- Hangs a sprung suction cup under a gripper's cross member and leads vacuum to it.
- Above: a member 40 mm wide. An M8 screw comes down through it and enters the holder by 11 mm.
- Below: the cup's spring unit, with an M20 × 1.5 thread 16 mm long and then an 18 mm body, reaching 38 mm up in all. Vacuum passes through its open top. Its mouth may be at most 80 mm below the member.
- At the side: a fitting for a 6 mm hose, G1/8, thread 6 mm long.
- Load: 66 N pull at the cup, up to 18 N push from the spring.
- The air way must not leak into the M8 hole.
- 400 a year.

Three threads and one air way fit in a plain length of 30 mm square aluminium bar. It stays inside the member's width, and its flat side seats the hose fitting, which round bar would not. At these loads nothing else needs shaping.

From below, an M20 × 1.5 thread leads into an 18.5 mm bore, 49 mm deep. The spring unit reaches 38 mm up, so 11 mm stay free above it. The hose port enters there, 44 mm from the bottom, where the unit can't cover it. The wall at that point is 5.75 mm thick, about six turns of G1/8.

From above, the M8 thread is 13 mm deep. Between the end of its drilling and the air way about 3.5 mm of solid metal remain, so the screw hole can't leak. These depths add up to a length of 70 mm.

The bar is sawn, drilled and tapped, then tumbled to take off the sharp edges. The air way's end must be cut flat, with an end mill or a flat-bottomed drill. A common drill may go in only until its tip is 49 mm deep: at full width to that depth, its point would reach about 5.6 mm further and break through the 3.5 mm of metal into the screw hole.

The model, in CadQuery:

```python
"""Cup holder."""

import cadquery as cq

PITCH = {3: 0.5, 4: 0.7, 5: 0.8, 6: 1, 8: 1.25, 10: 1.5, 12: 1.75, 16: 2, 20: 2.5}
PIPE_D = 9.73  # G1/8
HOLDER_W = 30
HOLDER_H = 70


def tap_drill(d, pitch):
    return round(d - pitch + 0.001, 1)


HOLDER_PORT = -26

# fixing screw: M8, 13 of full thread, then the tap drill with its point
r = tap_drill(8, PITCH[8]) / 2
depth = 13 + 2 * PITCH[8]
fixing_screw = (
    cq.Workplane("XZ")
    .polyline([(0, 0), (4, 0), (4, -13), (r, -13), (r, -depth), (0, -depth - 0.6 * r)])
    .close()
    .revolve(360, (0, 0), (0, 1))
)

# plunger thread and vacuum way, from below
bottom = cq.Workplane("XY", origin=(0, 0, -HOLDER_H))
plunger_thread = bottom.circle(20 / 2).extrude(19)
vacuum_way = bottom.circle(18.5 / 2).extrude(49)

# hose port, from the near side into the vacuum way
hose_port = (
    cq.Workplane("XZ", origin=(0, -HOLDER_W / 2, HOLDER_PORT))
    .circle(PIPE_D / 2)
    .extrude(-9)
)

result = (
    cq.Workplane("XY")
    .rect(HOLDER_W, HOLDER_W)
    .extrude(-HOLDER_H)
    .cut(fixing_screw)
    .cut(plunger_thread)
    .cut(vacuum_way)
    .cut(hose_port)
)
```
